Between a gripper's two jaws, the 20 mm wide slot over the drive must be closed against fingers and wires. The housing has a seat for this, 44.6 x 38.6 mm with R3.8 corners, 1.6 mm below its face, with M2.5 threads 4.8 mm deep at (±14, ±13) from its centre. The jaws slide 0.3 mm below the seat, and the drive rises to within 0.5 mm of it. Users' flat-footed fingers pass 1 mm above the housing's face; a 0.1 mm label goes on top and must clear them by 0.5 mm. It carries no working load. 1,500 a year.

Nothing may hang below the seat, so the cover is a flat plate. From seat to finger there are 2.6 mm; less the label and its clearance, 2 mm is left for the sheet, and I use all of it. That is stiff enough over a 20 mm slot.

The plate is laser cut from stainless 304 at 44 x 38 mm, with R3.5 corners and 0.3 mm of gap round it. Stainless needs no coating that could lift under the label.

Four countersunk M2.5 screws keep the top flush, so the label lies flat over them. The countersinks are 5.6 mm wide and 1.35 mm deep, and leave a short straight hole below. A 6 mm screw then has 4 mm in the housing, short of the thread's end. Holes and countersinks are drilled in a jig after cutting, and the plate is tumbled to take off sharp edges.

CAD program (FreeCAD, mm):

```python
"""Cover."""

import FreeCAD as App
import Part
from FreeCAD import Vector

CORNERS = ((-1, 1), (1, 1), (1, -1), (-1, -1))
COVER_LENGTH = 44
COVER_WIDTH = 38
COVER_R = 3.5
COVER_THICK = 2                                     # most of it lies in a seat
COVER_SCREWS = [(sx * 14, sy * 13) for sx, sy in CORNERS]   # under the label
COVER_HOLE = 2.9
COVER_SINK = 5.6


def hole(shape, top, d, depth, lead=0):
    """A hole down from the point top, with a 45 degree lead-in."""
    shape = shape.cut(Part.makeCylinder(d / 2, depth, top - Vector(0, 0, depth)))
    if lead:
        shape = shape.cut(Part.makeCone(d / 2, d / 2 + lead, lead, top - Vector(0, 0, lead)))
    return shape


cover = Part.makeBox(COVER_LENGTH, COVER_WIDTH, COVER_THICK,
                     Vector(-COVER_LENGTH / 2, -COVER_WIDTH / 2, 0))
upright = [e for e in cover.Edges if e.BoundBox.ZLength > COVER_THICK / 2]
cover = cover.makeFillet(COVER_R, upright)

for x, y in COVER_SCREWS:
    cover = hole(cover, Vector(x, y, COVER_THICK), COVER_HOLE, COVER_THICK,
                 (COVER_SINK - COVER_HOLE) / 2)

result = cover
Part.show(result)
```
